Some 960,000 of these sheets are needed a year, 240 for each six-pole servo motor, to form a stack 120 mm long that carries 0.7 T in the air gap at 150 Hz. The stack shrinks into an aluminium housing bored to 100 mm, and a rotor of 58.6 mm turns inside it. Nine coils, each of 27 turns of two 0.9 mm wires and spanning 60 degrees, fill its slots, one coil side to a slot; against 19.8 N m of peak torque, two 4 mm dog points enter the rim to a radius of 48.5 mm, in the middle of two separate 5 mm packs of sheets, the second and the fourth from the drive end. Seen from the rear, with angles counted anticlockwise from the right, the slots turn by 20 degrees along the stack, from 30 degrees at the drive end to 50 at the rear for the first slot; the dog points come in from the left, at 180 degrees, one 0.7 mm above the axis and the next as far below, to follow this skew.

I stamp the sheet from 0.5 mm M400-50A in a progressive die, which this number easily pays for.

The outside is 100.1 mm, for 0.1 mm of interference, and the bore 60 mm, for 0.7 mm of running clearance. Nine coils need 18 slots. Parallel teeth 5.4 mm wide carry 0.7 x 10.5 / 5.4 = 1.4 T, and the 7 mm yoke about the same. Each slot has 87 mm² for 34 mm² of copper, which leaves room for insulation. Its 2.2 mm mouth admits the wires.

Six half-round notches in the rim keep the weld beads below the shrink fit. They lie behind teeth, where the yoke has iron to spare.

One more notch, 4.3 mm wide and 1.5 deep, takes the dog points. Midway between them the skew has brought the first slot to 32.1 degrees, so the notch lies 180 - 32.1 = 147.9 degrees on from that slot. Slots and weld notches repeat after half a turn, so every second pack can be turned round, which closes the notch at both ends to a pocket.

CAD program (CadQuery, mm):

```python
"""Stator lamination."""

from math import cos, radians, tan
import cadquery as cq

SHEET = 0.5  # laminations
SLOTS = 18
SLOT_PITCH = 360 / SLOTS
STATOR_D, STATOR_BORE, STACK_AT, STACK_L = 100, 60, 54, 120
STACK_END = STACK_AT + STACK_L
SKEW, FIRST_SLOT = SLOT_PITCH, 50  # the first slot's angle at the rear of the stack
SHRINK = 0.1  # tight up to about 110 C; the lock screws carry the peak torque without it, 200 N each
PACK_L, LOCK_PACKS, LOCK_NOTCH_W, LOCK_NOTCH_DEPTH, PUNCH_R = 5, (1, 3), 4.3, 1.5, 0.3
LOCKS_AT = [STACK_AT + (pack + 0.5) * PACK_L for pack in LOCK_PACKS]
LOCKS_MIDDLE, LOCK_FLOOR_R = sum(LOCKS_AT) / len(LOCKS_AT), STATOR_D / 2 - LOCK_NOTCH_DEPTH
LOCK_NOTCH_ANGLE = 180 - FIRST_SLOT + SKEW * (STACK_END - LOCKS_MIDDLE) / STACK_L
SLOT, SLOT_MOUTH = (31.2, 43, 5.4, 2), 2.2  # a slot: from, to, width of the teeth, radius at its floor
WELD_SEAMS, WELD_NOTCH_D = 6, 2.4


def slot_corners(slot):
    """A slot on the X axis between parallel-sided teeth."""
    near, far, tooth, _ = slot
    half = radians(SLOT_PITCH / 2)
    y_near, y_far = (x * tan(half) - tooth / 2 / cos(half) for x in (near, far))
    return [(near, -y_near), (far, -y_far), (far, y_far), (near, y_near)]


def slotted_ring(outside, bore, slot, mouth):
    punch = (
        cq.Workplane("XY")
        .polyline(slot_corners(slot))
        .close()
        .extrude(SHEET)
        .edges("|Z")
        .edges(">X")
        .fillet(slot[3])
        .val()
    )
    slots = cq.Workplane("XY").polarArray(0, 0, 360, SLOTS).eachpoint(lambda loc: punch.moved(loc))
    return (
        cq.Workplane("XY")
        .circle(outside / 2)
        .circle(bore / 2)
        .extrude(SHEET)
        .cut(slots)
        .polarArray(bore / 2, 0, 360, SLOTS)
        .rect(2 * mouth, mouth)
        .cutThruAll()
    )


# A notch on the X axis, from the radius of its floor out through the sheet's rim
lock_notch = (
    cq.Workplane("XY")
    .moveTo(LOCK_FLOOR_R + LOCK_NOTCH_W / 2, 0)
    .rect(LOCK_NOTCH_W, LOCK_NOTCH_W)
    .extrude(SHEET)
    .edges("|Z")
    .edges("<X")
    .fillet(PUNCH_R)
)

sheet = (
    slotted_ring(STATOR_D + SHRINK, STATOR_BORE, SLOT, SLOT_MOUTH)
    .polarArray(STATOR_D / 2, SLOT_PITCH / 2, 360, WELD_SEAMS)
    .circle(WELD_NOTCH_D / 2)
    .cutThruAll()
    .cut(lock_notch.rotate((0, 0, 0), (0, 0, 1), LOCK_NOTCH_ANGLE))
)

result = sheet
```
